- Rides on the rear end of a motor shaft in a robot's elbow and turns with it at up to 3,600 rpm.
- It has three jobs: carry the motor's magnetic encoder ring, centre the bearing of the cable tube that runs through the shaft, and keep the brake disc from sliding off.
- Datum: the shaft's end face; plus is away from the motor.
- Shaft end: 28 mm across, with a flat 0.7 mm deep.
- Brake: its fixed body ends at −6. The disc's hub, 31 mm across, slides on the flat and must stop at −5 at the latest.
- Tube bearing: 20 × 27 × 4 mm, from +1 to +5.
- Encoder ring: 36 mm bore, 45 mm outside, 5 mm wide, from +3 to +8. The fixed reader starts at +8.4.
- Output encoder ring: 34 mm across, held on the cable tube by its own set screw. It starts at +5.5, inside the motor's ring, turns with the tube, and comes off before the carrier.
- It must come off with hand tools, so that the brake can be changed.
- One per robot, 60 robots a year.

The loads are small, so fit and removal shape the part. It is turned from 6061-T6 in two chuckings and tapped once.

A 28.04 mm bore slides 5 mm onto the shaft. One M3 set screw bears on the shaft's flat, which fixes the angle and lets the carrier off with a hex key. The body is 42 mm across there, so the wall is 7 mm. The 6 mm screw sinks below the surface and can't catch anything at speed. The front face stands 1 mm behind the brake's body and is the stop for the disc.

At the rear, a 27.02 mm pocket 4 mm deep takes the tube bearing. A 1 mm ledge with a 24 mm bore keeps that bearing off the shaft's end. Outside the pocket, a 36 mm seat only 2 mm long centres the encoder ring, which is glued against the shoulder and reaches 3 mm past the carrier toward its reader.

The part in CadQuery (millimetres):

```python
"""Middle encoder carrier. Its z starts at the joint's coupling face: the shaft's end face lies at z = 129, and plus is away from the motor."""

import cadquery as cq

ball = (30, 42, 7)          # rotor bearings: bore, outside, width
steady = (20, 27, 4)        # bearing of the cable tube: bore, outside, width
carrier = 124               # front of the encoder carrier
track = carrier + 10        # back of the encoder carrier
SLIP, SNUG = 0.04, 0.02     # play of a pilot or a bonded seat; of a bearing's outer ring or a wheel on its flat

seat, pocket = ball[0], steady[1] + SNUG

result = (
    cq.Workplane("XY", origin=(0, 0, carrier))
    .circle((seat + 12) / 2)
    .extrude(track - 2 - carrier)
    .union(cq.Workplane("XY", origin=(0, 0, carrier)).circle((seat + 6) / 2).extrude(track - carrier))
    .cut(cq.Workplane("XY", origin=(0, 0, carrier)).circle((seat - 2 + SLIP) / 2).extrude(5))
    .cut(cq.Workplane("XY", origin=(0, 0, carrier)).circle((pocket - 3) / 2).extrude(track - carrier))
    .cut(cq.Workplane("XY", origin=(0, 0, track - 4)).circle(pocket / 2).extrude(4))
    .faces("<Z or >Z")
    .edges()
    .chamfer(0.3)
)

# M3 set screw on the rotor shaft's flat
result = result.cut(cq.Workplane("YZ", origin=(0, 0, carrier + 2.7)).circle(3 / 2).extrude(seat))
```
